- Two sealed ball bearings, 30 x 42 x 7 mm, carry a rover's roll shaft. A lock nut M30 x 1.5, tightened to 20 N m, clamps their inner rings. This part takes that force between them, so the balls don't.
- The outer rings sit against housing shoulders nominally 29 mm apart; each housing is measured.
- Shaft: 30 mm.
- Inner rings: 33.8 mm outside. The bearings' seals start at 34.1 mm and must not be touched.
- It turns with the shaft, in a closed space.
- Two a year.

20 N m on a 30 mm thread pulls with about 20 / (0.2 x 0.03) = 3.3 kN. Without a spacer all of it would go through the balls.

The section is set between shaft and seals. A bore of 30.1 mm slides on the shaft, and 33 mm outside stays on the inner rings and clear of the seals. After the small chamfers the end faces have 114 mm², so they see 29 MPa. 6061 carries that easily, and steel would bring only weight.

Length is what matters. I turn and bore the sleeve in one chucking, then face it to the measured distance between the shoulders, +0.02 / 0 mm. Any shorter, and the nut would load the balls after all. With two a year, fitting each to its housing is cheaper than holding both to a tight tolerance.

The part in OpenSCAD (millimetres):

```openscad
// Roll spacer.

$fn = 96;

BIG_BEARING = [30, 42, 7];
ROLL_FRONT = 478;
ROLL_BACK = 521;
ROLL_SHOULDERS = [ROLL_FRONT + BIG_BEARING[2], ROLL_BACK - BIG_BEARING[2]];
ROLL_SPACER = [30.1, 33];  // inside and outside diameter
ROLL_SPACER_EDGE = 0.15;   // lead-in on turned corners

// A rectangle from the origin, its four corners chamfered.
module broken(size, edge) {
    hull() {
        translate([edge, 0])
            square([size[0] - 2 * edge, size[1]]);
        translate([0, edge])
            square([size[0], size[1] - 2 * edge]);
    }
}

module roll_spacer() {
    wall = (ROLL_SPACER[1] - ROLL_SPACER[0]) / 2;
    length = ROLL_SHOULDERS[1] - ROLL_SHOULDERS[0];

    translate([0, 0, ROLL_SHOULDERS[0]])
        rotate_extrude()
            translate([ROLL_SPACER[0] / 2, 0])
                broken([wall, length], ROLL_SPACER_EDGE);
}

roll_spacer();
```
